This link joins a robot's roll gearbox to its tilting wrist. The origin is the middle of the tilt axis, x forward, y along that axis, z up. At x −390 the roll gearbox has a 100 mm spigot, eight M5 threads on a 70 mm circle and a 5 mm dowel; a 54 mm tube on the x axis is held there too and carries a 25 mm torch cable. The wrist fills y −53 to 58. It swings ±135° together with a torch mount 96 mm across. Its gearbox seats at y −61 with a 62 mm spigot and twelve M3 on a 69 mm circle; a 72 × 9 mm bearing starts at y 60. Two 40 mm square motors lie across at z 66, x −241 and −326. Their plates seat at y −64 and 70, and their belts run to the tilt axis at y −83 and 89. Their wires come through the tube beside the torch cable, are held by a clip on an M5 screw, and go up to the motors through a grommet in a 25 mm hole. A mastering gauge in 5 mm reamed holes sets the zero of roll and tilt, and two M6 threads on top take accessories. The root sees 450 N m of bending and 90 N m of twist. Mass matters; 300 a year, in welding fume.

The wrist needs support on both sides and the cable needs the middle, so this is a fork. I cast it in A356 in sand, heat treated to T6, with one core for the cable tunnel and the window.

The beams stand 136 mm apart, which leaves the swinging torch mount 17 mm at its closest side. At the tilt axis, hubs close the gap to 114 mm and bring the two seats near the wrist. Each beam is a channel, open outward, with an 8 mm web toward the window. The belt runs along its mouth and can be reached by taking off a cover on nine M4 screws. At the root the casting rises into a hump over the two motors.

Eight M5 screws carry the twist by friction: 90 N m at 35 mm radius is 2.6 kN, and at 6.5 kN each they hold 8 × 6.5 × 0.15 = 7.8 kN. Seats are milled from three sides.

The part in CadQuery (millimetres):

```python
"""Forearm."""

import math
import cadquery as cq

V = cq.Vector
X = V(1, 0, 0)
Y = V(0, 1, 0)
Z = V(0, 0, 1)
FOREARM = 655
DRAFT = 1.5
STOCK = 3  # on cast faces that are machined
LEAD = 0.6  # lead-in chamfer of seats
PITCH = {3: 0.5, 4: 0.7, 5: 0.8, 6: 1}  # ISO 261 coarse
CLEAR = {5: 5.5}  # ISO 273 medium
DRILL_POINT, JIG_POINT = 140, 118
GAUGE_D = 5
BELT_PITCH = 5
BELT_5 = (22, 24, 615)
BELT_6 = (22, 32, 800)


def pitch_radius(teeth):
    return teeth * BELT_PITCH / math.tau


def belt_centres(small, large, length):
    free = length - (small + large) * BELT_PITCH / 2
    return (free + math.sqrt(free ** 2 - 8 * (pitch_radius(large) - pitch_radius(small)) ** 2)) / 4


def bolt_circle(centre, across, pcd, count, first=0):
    """Spots on an upright face; the angle runs from the direction across it towards Z."""
    angles = [math.radians(first + k * 360 / count) for k in range(count)]
    return [centre + across * (pcd / 2 * math.cos(a)) + Z * (pcd / 2 * math.sin(a)) for a in angles]


def on(at, out):
    return cq.Plane(at, X if abs(out.x) < 1e-6 else Y, out)


def turned(side, spots, out, sink=()):
    """Cutters for equal holes, from one side (radius, z) of their section. sink: counterbore or spot face above the spots: diameter, height."""
    if sink:
        side = side + [(sink[0] / 2, 0), (sink[0] / 2, sink[1])]
    cutter = cq.Workplane("XZ").polyline(side + [(0, side[-1][1])]).close().revolve(360, (0, 0, 0), (0, 1, 0)).val()
    return cq.Compound.makeCompound([cutter.moved(cq.Location(on(p, out))) for p in spots])


def drilled(spots, out, d, depth, sink=()):
    """Through holes."""
    return turned([(0, -depth), (d / 2, -depth), (d / 2, 0)], spots, out, sink)


def tapped(spots, out, d, depth, sink=()):
    """Blind threads, with the core drilled deeper."""
    core, end = (d - PITCH[d]) / 2, depth + 2.5 * PITCH[d]
    tip = core / math.tan(math.radians(DRILL_POINT / 2))
    return turned([(0, -end - tip), (core, -end), (core, -depth), (d / 2, -depth), (d / 2, 0)], spots, out, sink)


def reamed(at, out, d, depth, point=DRILL_POINT):
    end = depth + 1
    tip = (d - 0.15) / 2 / math.tan(math.radians(point / 2))
    return turned([(0, -end - tip), (d / 2, -end), (d / 2, 0)], [at], out)


def seat(at, out, d, height, lead=0):
    """A milled round face or bore: its floor's middle, the way it looks, and how high above the floor it is cleared."""
    cutter = cq.Workplane(on(at, out)).circle(d / 2).extrude(height)
    if lead:
        cutter = cutter.union(cq.Workplane(obj=cq.Solid.makeCone(d / 2, d / 2 + lead, lead, at + out * (height - lead), out)))
    return cutter


def outline(plane, corners, grow=0):
    """A closed wire through corners (x, y) or (x, y, radius), moved outwards by grow if they run counterclockwise."""
    points = [V(c[0], c[1]) for c in corners]
    path = []
    for before, here, after, corner in zip(points[-1:] + points, points, points[1:] + points[:1], corners):
        a, b = (here - before).normalized(), (after - here).normalized()
        turn, spread = a.cross(b).z, 1 + a.dot(b)
        p = here + V(a.y + b.y, -a.x - b.x) * (grow / spread)
        radius = corner[2] + grow * math.copysign(1, turn) if len(corner) > 2 else 0
        cut = radius * abs(turn) / spread
        path.append((p - a * cut, p + b * cut, radius))
    wire = plane.moveTo(path[0][1].x, path[0][1].y)
    for start, end, radius in path[1:] + path[:1]:
        wire = wire.lineTo(start.x, start.y)
        if radius:
            wire = wire.tangentArcPoint((end.x, end.y), relative=False)
    return wire.close()


def oblong(x0, x1, y0, y1, radius):
    return [(x0, y0, radius), (x1, y0, radius), (x1, y1, radius), (x0, y1, radius)]


def boss(at, out, d, height):
    """A drafted round that narrows from its foot."""
    return cq.Solid.makeCone(d / 2, d / 2 - height * math.tan(math.radians(DRAFT)), height, at, out)


def drafted(corners, start, end, grow=0, edge=0, draft=DRAFT):
    """A side view (x, z) drawn along y from start to end, narrowing by the draft, its far edges rounded."""
    fall = abs(end - start) * math.tan(math.radians(draft))
    wires = [outline(cq.Workplane("XZ", origin=(0, y, 0)), corners, g).val() for y, g in ((start, grow), (end, grow - fall))]
    part = cq.Workplane(obj=cq.Solid.makeLoft(wires, True))
    if edge:
        part = part.faces(">Y" if end > start else "<Y").edges().fillet(edge)
    return part


def section(x, y0, y1, z0, z1, n, mid):
    """The outline across X at x: y0 to y1 wide at height mid, z0 to z1 high. n (above, below): 2 an ellipse, 3 full, 6 nearly square."""
    y, half, edges = (y0 + y1) / 2, (y1 - y0) / 2, []
    for high, power in zip((z1 - mid, z0 - mid), n):
        turns = [k * math.pi / 400 for k in range(401)]
        rise = [abs(math.sin(t)) ** (2 / power) if 0 < k < 400 else 0 for k, t in enumerate(turns)]
        fine = [V(x, y + half * math.copysign(abs(math.cos(t)) ** (2 / power), math.cos(t)), mid + high * r) for t, r in zip(turns, rise)]
        run = [0]
        for a, b in zip(fine, fine[1:]):
            run.append(run[-1] + (b - a).Length)
        points = [fine[0]]
        for k in range(1, 12):
            s = run[-1] * k / 12
            i = sum(r <= s for r in run) - 1
            points.append(fine[i] + (fine[i + 1] - fine[i]) * ((s - run[i]) / (run[i + 1] - run[i])))
        points.append(fine[-1])
        ways = [V(0, 0, math.copysign(run[-1] / 12, way * high)) for way in (1, -1)]
        edges.append(cq.Edge.makeSpline(points, tangents=ways, parameters=list(range(13)), scale=False))
    return cq.Wire.assembleEdges(edges)


def even(rows):
    """Rows at even steps, on curves that pass through the given ones and never overshoot them: a loft through uneven sections bulges."""
    flat = [(*r[:5], *(r[5] if isinstance(r[5], tuple) else (r[5], r[5])), r[6]) for r in rows]
    steps = [math.hypot(b[0] - a[0], max(abs(v - u) for u, v in zip(a[1:5], b[1:5]))) for a, b in zip(flat, flat[1:])]
    rates = [[(v - u) / h for u, v in zip(a, b)] for a, b, h in zip(flat, flat[1:], steps)]
    slopes = [rates[0], *([2 * p * q / (p + q) if p * q > 0 else 0 for p, q in zip(a, b)] for a, b in zip(rates, rates[1:])), rates[-1]]
    out, count = [], min(max(round(sum(steps) / 15), 20), 40)
    for i in range(count):
        s, k = i * sum(steps) / (count - 1), 0
        while k < len(steps) - 1 and s > steps[k]:
            s, k = s - steps[k], k + 1
        t, h = s / steps[k], steps[k]
        r = [(1 + 2 * t) * (1 - t) ** 2 * a + t * (1 - t) ** 2 * h * p + t * t * (3 - 2 * t) * b + t * t * (t - 1) * h * q for a, b, p, q in zip(flat[k], flat[k + 1], slopes[k], slopes[k + 1])]
        out.append((*r[:5], (r[5], r[6]), r[7]))
    return out


def body(rows):
    """A smooth solid along X through rows (x, y0, y1, z0, z1, n, mid)."""
    return cq.Workplane(obj=cq.Solid.makeLoft([section(*r) for r in even(rows)]))


REDUCER_4_SEAT = 237
REDUCER_4_OUTPUT = 100
OUTPUT_4 = REDUCER_4_SEAT + 28
OUTPUT_4_BOLTS = (70, 8, 22.5)
ZERO_4_WAY = V(0, math.sin(math.radians(24)), math.cos(math.radians(24)))
FORK_MIDDLE = 3  # the far beam, at +y, stands out further, as the wrist does
FORK_GAP = 57
FORK_FLOOR = 63
FORK_RIM = 85
MOTOR_PAD = 4
FORK_WAIST, FORK_WEB, FORK_HUB_D = 68, 8, 96  # between root and hubs the beams stand further apart
FORK_SIDE = [(-365, -4, 20), (-170, -4, 220), (49, -63, 47), (49, 38, 47), (-205, 101, 320), (-365, 101, 20)]
COVER_SPOTS = [(-355, 90), (-355, 7), (-259, 94), (-259, 3), (-156, 81), (-156, -1), (-55, 57), (-55, -28), (43, 0)]
FORK_ROOT = OUTPUT_4 - FOREARM
FORK_WINDOW = -198
FORK_NECK = [(FORK_ROOT - 11, -80, 80, -80, 80, 2, 0), (-394, -80, 80, -80, 80, 2, 0), (-387, -80, 80, -80, 80.5, 2, 0), (-377, -80, 81, -80, 87, (2.35, 2), 0), (-366, -80, 83, -80, 97, (3.2, 2), 0), (-350, -80, 83, -79, 101, (4, 2), 0),
             (-300, -76, 81, -78, 80, (3, 2.05), 0), (-220, -73, 79, -76, 70, (2, 2.1), 0)]
FORK_NECK_SIDE = [(-410, -90), (-345, -90), (-298, -30, 80), (-235, 6), (-235, 110), (-410, 110)]
WRIST_MOTOR_RISE = 66
MOTOR_5 = V(-math.sqrt(belt_centres(*BELT_5) ** 2 - WRIST_MOTOR_RISE ** 2), FORK_MIDDLE - FORK_FLOOR - MOTOR_PAD, WRIST_MOTOR_RISE)
MOTOR_6 = V(-math.sqrt(belt_centres(*BELT_6) ** 2 - WRIST_MOTOR_RISE ** 2), FORK_MIDDLE + FORK_FLOOR + MOTOR_PAD, WRIST_MOTOR_RISE)
PLATE_SLOTS = [V(x, 0, -31) for x in (-12, 12)]
REDUCER_5_SEAT = -61
REDUCER_5_PILOT = 62
REDUCER_5_FLANGE = 76
CASE_5_BOLTS = (69, 12, 15)
DOWEL_4 = bolt_circle(X * FORK_ROOT, Y, 70, 1, 45)[0]  # midway between the first two bolts
SUPPORT_BEARING, SUPPORT_AT = (55, 72, 9), 60  # 6811
FORK_CLIP, FORK_WIRE_HOLE = V(-262, 8, 39), V(-283, -18, 39.5)


def fork_opening(grow=0):
    """The window between the beams and the tunnel of the torch cable."""
    near, far = FORK_MIDDLE - FORK_WAIST, FORK_MIDDLE + FORK_WAIST
    window = outline(cq.Workplane("XY", origin=(0, 0, -100)), [(FORK_WINDOW, near, 54), (80, near), (80, far), (FORK_WINDOW, far, 54)], grow).extrude(225)
    tunnel = outline(cq.Workplane("YZ", origin=(FORK_ROOT + 14, 0, 0)), [(near, -70, 66), (far, -70, 66), (far, 39, 42), (near, 39, 42)], grow).extrude(240)
    return window.union(tunnel)


def fork_pocket(way, motor):
    """The room for belt and motor in one beam, with its bosses left standing."""
    floor, out = FORK_MIDDLE + way * FORK_FLOOR, Y * way
    pocket = drafted(FORK_SIDE, FORK_MIDDLE + way * (FORK_RIM + STOCK + 1), floor, grow=-5, edge=3)
    pocket = pocket.cut(fork_opening(FORK_WEB))
    pocket = pocket.union(cq.Workplane(obj=boss(Y * (floor + way * 16), -out, 82, 12 if way < 0 else 11)))
    for x, z in COVER_SPOTS:
        pocket = pocket.cut(boss(V(x, floor, z), out, 12, 30))
    pocket = pocket.cut(boss(V(-182, floor, 88), out, 18, 10))
    pocket = pocket.cut(drafted(oblong(motor.x - 23, motor.x + 23, 25, 50, 6), floor, floor + way * (STOCK + MOTOR_PAD)))
    pocket = pocket.union(drafted(oblong(-350, -214, 43, 89, 5), floor + way * (STOCK + MOTOR_PAD + 1), FORK_MIDDLE, draft=1.1))
    return pocket.union(cq.Workplane(obj=boss(Y * (floor + way * 6), -out, 56, FORK_FLOOR + 6)))


def forearm_skin():
    beams = drafted(FORK_SIDE, FORK_MIDDLE, FORK_MIDDLE - FORK_RIM, grow=2).union(drafted(FORK_SIDE, FORK_MIDDLE, FORK_MIDDLE + FORK_RIM, grow=2))
    neck_side = drafted(FORK_NECK_SIDE, FORK_MIDDLE, -85).union(drafted(FORK_NECK_SIDE, FORK_MIDDLE, 91))
    skin = beams.union(body(FORK_NECK).intersect(neck_side))
    for way, motor in ((-1, MOTOR_5), (1, MOTOR_6)):
        skin = skin.cut(fork_pocket(way, motor))
    return skin


def forearm_room():
    room = fork_opening()
    for way in (-1, 1):
        inner, outer = FORK_MIDDLE + way * FORK_GAP, FORK_MIDDLE + way * (FORK_WAIST + 1)
        hub = outline(cq.Workplane("XY"), [(0, inner), (FORK_HUB_D / 2 - 1, inner, 5), (FORK_HUB_D / 2, outer), (0, outer)])
        room = room.cut(hub.revolve(360, (0, 0, 0), (0, 1, 0)))
    return room


def make_forearm():
    forearm = forearm_skin().cut(forearm_room())

    # motor plate pads, motor plate screws and cover screws
    for way, motor in ((-1, MOTOR_5), (1, MOTOR_6)):
        rim, out = FORK_MIDDLE + way * FORK_RIM, Y * way
        pad = cq.Workplane().box(52, STOCK + 1, 26).edges("|Y").fillet(8)
        forearm = (
            forearm
            .cut(pad.translate(motor + V(0, way * (STOCK + 1) / 2, -31)))
            .cut(tapped([V(x, rim, z) for x, z in COVER_SPOTS], out, 4, 10))
            .cut(tapped([p + motor for p in PLATE_SLOTS], out, 4, 8))
        )

    # reducer 5: face, pilot and screws
    forearm = (
        forearm
        .cut(seat(Y * REDUCER_5_SEAT, -Y, REDUCER_5_FLANGE + 1, 22))
        .cut(seat(Y * (REDUCER_5_SEAT + 9), -Y, REDUCER_5_PILOT, 9, LEAD))
        .cut(drilled(bolt_circle(Y * REDUCER_5_SEAT, X, *CASE_5_BOLTS), -Y, 3, 7))
    )

    # support bearing: face and seat
    forearm = (
        forearm
        .cut(seat(Y * (SUPPORT_AT + 9), Y, 77, 20))
        .cut(seat(Y * (SUPPORT_AT - 1), Y, SUPPORT_BEARING[1], 10, LEAD))
    )

    # root: face, reducer 4 seat, tube collar recess, guide tube bore, reducer 4 screws and dowel
    forearm = (
        forearm
        .cut(seat(X * (FORK_ROOT - 6), -X, 166, 2 * STOCK))
        .cut(seat(X * FORK_ROOT, -X, REDUCER_4_OUTPUT, 6, LEAD))
        .cut(seat(X * (FORK_ROOT + 2.2), -X, 60, 2.2))
        .cut(seat(X * (FORK_ROOT + 15), -X, 54, 13))
        .cut(drilled(bolt_circle(X * FORK_ROOT, Y, *OUTPUT_4_BOLTS), -X, CLEAR[5], 14))
        .cut(reamed(DOWEL_4, -X, 5, 6))
    )

    # wire hole, clip screw, accessory holes and gauge holes of axes 4 and 5
    return (
        forearm
        .cut(drilled([FORK_WIRE_HOLE], -Z, 25, 6, sink=(32, 5)))
        .cut(drilled([FORK_CLIP], -Z, 5, 7))
        .cut(tapped([V(-182, FORK_MIDDLE + way * 65, 93) for way in (-1, 1)], Z, 6, 8, sink=(12, 6)))
        .cut(reamed(X * (FORK_ROOT - 1) + ZERO_4_WAY * 80.5, ZERO_4_WAY, GAUGE_D, 8, JIG_POINT))
        .cut(reamed(V(0, 67, -48), -Z, GAUGE_D, 6))
    )


result = make_forearm()
```
